We need the face of a small camera drone's nose: it holds the camera, shades its lens and shows a status light. 500,000 a year.

Datum: the lens centre on the nose surface, with the lens axis pointing forward and 10° down.

- Camera: 6 x 6 x 3.4 mm body, front face 1.1 mm behind the datum, with a 3.1 mm barrel reaching forward to it. Its view is 82.6°.
- Frame: PC-ABS, with an opening 23.6 mm wide. The nose wall beside it is 1.2 mm thick and bowed to a 36 mm radius.
- Top shell: its cutout ends 5.9 mm above the lens axis, with 2.6 mm corner radii.
- Belly: a horizontal seam 4.6 mm below the datum.
- Status light: a clear guide comes through 6.9 mm to the aircraft's left and 1.6 mm up.

The camera must not shift against the frame, which carries the motion sensor. Expect light knocks.

The camera has to move with the frame, so it is glued into its pocket, which alone would leave it 0.1 mm of play a side, and the bezel is glued into the frame. PC-ABS matches the frame and takes the same adhesive. Ears on both sides reach 1.1 mm behind the frame's nose wall and add glued area.

It is injection moulded and pulled along the lens axis, so lens bore, camera pocket and light window all form without slides. The gate sits on the top edge, under the shell.

The skin is 1.1 mm thick and follows the 36 mm bow. At 23.4 mm wide it leaves 0.1 mm a side in the opening. A 6.2 mm square pocket locates the camera, with a collar reaching 1.8 mm back round its body.

In front, an 8 mm ring stands 1.4 mm proud. Its hood widens in three steps from 3.2 to 6.8 mm. A ray at 41.3° from the barrel's edge leaves the mouth at a radius of 2.8 mm, inside the hood's 3.4. The light window is an upright 4.6 x 1.8 mm slot in a panel sunk 0.15 mm.

CAD program (CadQuery, mm):

```python
"""Nose bezel."""

from math import cos, radians, sqrt, tan
import cadquery as cq

PLAY = 0.1
SEAM, SIDE = 13.4, 15.9
NOSE_R, CORNER_R, NOSE_LEAN = 36, 6, 10
LENS_Z, BEZEL_HALF, BEZEL_TOP, BEZEL_WALL, BEZEL_ROUND = 18, 11.7, 5.8, 1.1, 2.5
PANEL_HALF, PANEL_Y, PANEL_DEPTH = 10.2, (-3.7, 4.8), 0.15
RING_D, RING_OUT, RING_MOUTH, LENS_D = 8, 1.4, 6.8, 3.2
LAMP_AT, LAMP_SIZE = (6.9, 1.6), (4.6, 1.8)
CAMERA, CAMERA_Z = 6, (-4.5, -1.1)
BEZEL_EAR, BEZEL_EAR_Y = [(10.4, -2.2), (11.7, -2.6), (11.7, -3.4), (12.9, -4.1), (12.5, -4.9), (10.4, -3.9)], (-0.5, 2.7)
LEAN = tan(radians(NOSE_LEAN))


def nose_slab(inset):
    """What lies behind the nose's face, set in by inset, in the bezel's frame."""
    half = SIDE - 0.05 - inset
    big, small = NOSE_R - inset, CORNER_R - inset
    corner_x = half - small
    drop = sqrt((big - small) ** 2 - corner_x**2)
    corner_z = drop - NOSE_R
    blend_x, blend_z = corner_x * big / (big - small), drop * big / (big - small) - NOSE_R
    return (
        cq.Workplane("XZ")
        .moveTo(half, -12)
        .lineTo(half, corner_z)
        .tangentArcPoint((blend_x, blend_z), relative=False)
        .threePointArc((0, -inset), (-blend_x, blend_z))
        .tangentArcPoint((-half, corner_z), relative=False)
        .lineTo(-half, -12)
        .close()
        .extrude(20, both=True)
    )


def seam_y(z):
    """Where the fuselage's seam crosses the bezel's leaning frame."""
    return z * LEAN - (LENS_Z - SEAM) / cos(radians(NOSE_LEAN))


def make_bezel():
    bezel = (
        cq.Workplane("XY", origin=(0, 0, -5))
        .center(0, (BEZEL_TOP - 8) / 2)
        .rect(2 * BEZEL_HALF, BEZEL_TOP + 8)
        .extrude(6)
        .edges("|Z")
        .edges(">Y")
        .fillet(BEZEL_ROUND)
        .intersect(nose_slab(0))
        .cut(nose_slab(BEZEL_WALL))
    )
    below_seam = (
        cq.Workplane("YZ")
        .polyline([(-10, -6), (seam_y(-6), -6), (seam_y(2), 2), (-10, 2)])
        .close()
        .extrude(20, both=True)
    )
    panel = (
        cq.Workplane("XY", origin=(0, sum(PANEL_Y) / 2, -3))
        .rect(2 * PANEL_HALF, PANEL_Y[1] - PANEL_Y[0])
        .extrude(4)
        .edges("|Z")
        .fillet(1.8)
        .cut(nose_slab(PANEL_DEPTH))
    )
    bezel = bezel.cut(below_seam).cut(panel)

    # Ears that lie behind the frame's cheeks
    for side in (1, -1):
        ear = (
            cq.Workplane("XZ", origin=(0, BEZEL_EAR_Y[1], 0))
            .polyline([(side * x, z) for x, z in BEZEL_EAR])
            .close()
            .extrude(BEZEL_EAR_Y[1] - BEZEL_EAR_Y[0])
        )
        bezel = bezel.union(ear)

    # Lens ring with its stepped hood, and the camera's pocket
    ring = (
        cq.Workplane("XZ")
        .polyline([(0, CAMERA_Z[1]), (RING_D / 2 + 0.2, CAMERA_Z[1]), (RING_D / 2, RING_OUT), (0, RING_OUT)])
        .close()
        .revolve(360, (0, 0, 0), (0, 1, 0))
    )
    pocket_side = CAMERA + 2 * (BEZEL_WALL + PLAY)
    pocket = cq.Workplane("XY", origin=(0, 0, CAMERA_Z[1])).rect(pocket_side, pocket_side).extrude(-1.8)
    camera = (
        cq.Workplane("XY", origin=(0, 0, CAMERA_Z[0]))
        .rect(CAMERA + 2 * PLAY, CAMERA + 2 * PLAY)
        .extrude(CAMERA_Z[1] - CAMERA_Z[0])
    )
    hood = [
        (LENS_D / 2 + (RING_MOUTH - LENS_D) / 2 * (k + step) / 3, RING_OUT * (k + rise) / 3)
        for k in range(3)
        for step, rise in ((0.4, 0), (1, 1))
    ]
    mouth = (
        cq.Workplane("XZ")
        .polyline([(0, CAMERA_Z[1]), (LENS_D / 2, CAMERA_Z[1]), (LENS_D / 2, 0), *hood, (0, RING_OUT)])
        .close()
        .revolve(360, (0, 0, 0), (0, 1, 0))
    )
    lamp = cq.Workplane("XY", origin=(*LAMP_AT, -3)).slot2D(*LAMP_SIZE, 90).extrude(4)
    return bezel.union(ring).union(pocket).cut(camera).cut(mouth).cut(lamp)


result = make_bezel()
```
